- The ground socket of a 30 A receptacle: it grips a round pin and must carry full current.
- Datum: pin axis and flange front; depths run back.
- Pin: 4.8 mm diameter, entering through a 5.6 mm hole that ends at depth 3.2, so it may arrive 0.4 mm off centre.
- Housing: a round bore from depth 3.2 to 29.8, drafted from 13.2 mm at its front to 13.75 mm at its rear, open behind; on the plate's side a 1.8 mm wide rib stands in it, 5 mm from the axis.
- Plate: flat face 5 mm from the axis on one side, parallel to it; two 2 mm rivets at depth 32.8, 4.4 mm apart across the axis.
- At least 10 mm² of metal in the current's path.
- Grip must survive repeated plugging; dry air, -40 to 75 °C.
- 50,000 a year.

One strip can do the whole job: 0.8 mm brass C260, folded into a channel in a progressive die. Its web is riveted to the plate, and the two sides run forward as leaves.

Each leaf is 6.8 mm wide, so the pair gives 2 × 6.8 × 0.8 = 10.9 mm², or 2.8 A/mm². Both lean 7.4° toward the pin over a free length of 17.4 mm. They carry two dimples each, 1.7 mm either side of the middle, so four smooth points centre the pin. I estimate 9 N a leaf, which puts about 9 × 15.5 / (6.8 × 0.8² / 6) ≈ 190 MPa at the root.

In front, each leaf turns outward 21° through a short neck and curls into half a bell mouth, which catches an off-centre pin. A 0.6 mm seam parts the halves and lets the leaves move separately.

The part in CadQuery (millimetres):

```python
"""Ground contact. The upper half is built about its leaf's middle plane, from the rivets forward, then leaned toward the pin."""

from math import cos, radians, sin
import cadquery as cq

TUBE_D = 16.2
SCREW_DEPTH = 43
PLATE_T = 2
GROUND_PLATE_R = 7
RIVET_HOLE = 2.1
RIVET_DEPTH = 32.8
RIVET_PITCH = 4.4
FLARE_R = 1.6
STRIP_T = 0.8
WEB_W, WEB_L, WEB_TAIL, GROUND_LEAN, GROUND_LEAF_L, KNEE_BEND, NECK_L = 8.2, 7, 2.4, 7.4, 17.4, 21, 0.5
GRIP_SIDE, GRIP_H, GRIP_BACK = 1.7, 0.65, 1.9
JAW_R, JAW_CURL, JAW_FLAT, JAW_L, SEAM = 1.8, 110, 2, 3.3, 0.6
WEB_R = GROUND_PLATE_R - PLATE_T
GROUND_W = 2 * (WEB_R - 2 * STRIP_T)
LEAF_TOP = WEB_L + GROUND_LEAF_L


def polar(r, angle, center=(0, 0)):
    """The point at that radius and angle about a center."""
    return center[0] + r * cos(radians(angle)), center[1] + r * sin(radians(angle))


def dimple(height, thickness):
    cone = cq.Solid.makeCone(thickness / 2 + height, thickness / 2, height)
    return cq.Workplane(obj=cone).faces(">Z").edges().fillet(thickness / 2)


# The leaf
contact = (
    cq.Workplane("XY", origin=(0, 0, WEB_L))
    .box(GROUND_W, STRIP_T, GROUND_LEAF_L, centered=(True, True, False))
)

# The knee and neck
knee = (FLARE_R + STRIP_T / 2, LEAF_TOP)
knee_end = 180 - KNEE_BEND
neck = (
    cq.Workplane("YZ")
    .moveTo(*polar(FLARE_R + STRIP_T, 180, knee))
    .threePointArc(
        polar(FLARE_R + STRIP_T, 180 - KNEE_BEND / 2, knee),
        polar(FLARE_R + STRIP_T, knee_end, knee),
    )
    .polarLine(NECK_L, 90 - KNEE_BEND)
    .polarLine(STRIP_T, -KNEE_BEND)
    .lineTo(*polar(NECK_L, 90 - KNEE_BEND, polar(FLARE_R, knee_end, knee)))
    .lineTo(*polar(FLARE_R, knee_end, knee))
    .threePointArc(polar(FLARE_R, 180 - KNEE_BEND / 2, knee), polar(FLARE_R, 180, knee))
    .close()
    .extrude(JAW_FLAT / 2, both=True)
) if False else (
    cq.Workplane("YZ")
    .moveTo(*polar(FLARE_R + STRIP_T, 180, knee))
    .threePointArc(
        polar(FLARE_R + STRIP_T, 180 - KNEE_BEND / 2, knee),
        polar(FLARE_R + STRIP_T, knee_end, knee),
    )
    .polarLine(NECK_L, 90 - KNEE_BEND)
    .polarLine(STRIP_T, -KNEE_BEND)
    .lineTo(*polar(FLARE_R, knee_end, knee))
    .threePointArc(polar(FLARE_R, 180 - KNEE_BEND / 2, knee), polar(FLARE_R, 180, knee))
    .close()
    .extrude(JAW_FLAT / 2, both=True)
)

# The jaw, across the end of the neck
neck_end = polar(NECK_L, 90 - KNEE_BEND, polar(FLARE_R + STRIP_T / 2, knee_end, knee))
jaw_plane = cq.Plane(
    origin=(0, *neck_end), xDir=(1, 0, 0), normal=(0, *polar(1, 90 - KNEE_BEND))
)
curl = (JAW_FLAT / 2, -JAW_R - STRIP_T / 2)
jaw = (
    cq.Workplane(jaw_plane)
    .moveTo(0, STRIP_T / 2)
    .lineTo(JAW_FLAT / 2, STRIP_T / 2)
    .threePointArc(
        polar(JAW_R + STRIP_T, 90 - JAW_CURL / 2, curl),
        polar(JAW_R + STRIP_T, 90 - JAW_CURL, curl),
    )
    .lineTo(*polar(JAW_R, 90 - JAW_CURL, curl))
    .threePointArc(polar(JAW_R, 90 - JAW_CURL / 2, curl), polar(JAW_R, 90, curl))
    .lineTo(0, -STRIP_T / 2)
    .close()
    .extrude(JAW_L)
    .mirror("YZ", union=True)
)

# The web
corner = (-GROUND_W / 2, -1.5 * STRIP_T)
web = (
    cq.Workplane("XY", origin=(0, 0, -WEB_TAIL))
    .moveTo(GROUND_W / 2, STRIP_T / 2)
    .lineTo(-GROUND_W / 2, STRIP_T / 2)
    .threePointArc(polar(2 * STRIP_T, 135, corner), polar(2 * STRIP_T, 180, corner))
    .vLine(-WEB_W)
    .hLine(STRIP_T)
    .vLine(WEB_W)
    .threePointArc(polar(STRIP_T, 135, corner), polar(STRIP_T, 90, corner))
    .lineTo(GROUND_W / 2, -STRIP_T / 2)
    .close()
    .extrude(WEB_TAIL + WEB_L)
)
contact = contact.union(neck).union(jaw).union(web)

# The grips, raised from the leaf's face and sunk into its back
grip = dimple(GRIP_H, STRIP_T).rotate((0, 0, 0), (1, 0, 0), 90)
for x in (GRIP_SIDE, -GRIP_SIDE):
    contact = contact.union(grip.translate((x, -STRIP_T / 2, LEAF_TOP - GRIP_BACK)))
    contact = contact.cut(grip.translate((x, STRIP_T / 2, LEAF_TOP - GRIP_BACK)))

# Leaned toward the pin, trimmed at the middle and mirrored
contact = (
    contact.rotate((0, 0, 0), (1, 0, 0), GROUND_LEAN)
    .translate((0, WEB_W / 2 + 1.5 * STRIP_T, -RIVET_DEPTH))
    .intersect(cq.Workplane("XY").box(TUBE_D, TUBE_D, 2 * SCREW_DEPTH, centered=(True, False, True)))
    .mirror("XZ", union=True)
)

seam_l = RIVET_DEPTH - LEAF_TOP
seam = (
    cq.Workplane("XY", origin=(0, 0, -seam_l))
    .box(TUBE_D, SEAM, seam_l, centered=(True, True, False))
)
rivet_holes = (
    cq.Workplane("YZ", origin=(-GROUND_PLATE_R, 0, -RIVET_DEPTH))
    .rarray(RIVET_PITCH, 1, 2, 1)
    .circle(RIVET_HOLE / 2)
    .extrude(2 * PLATE_T)
)

result = contact.cut(seam).cut(rivet_holes)
```
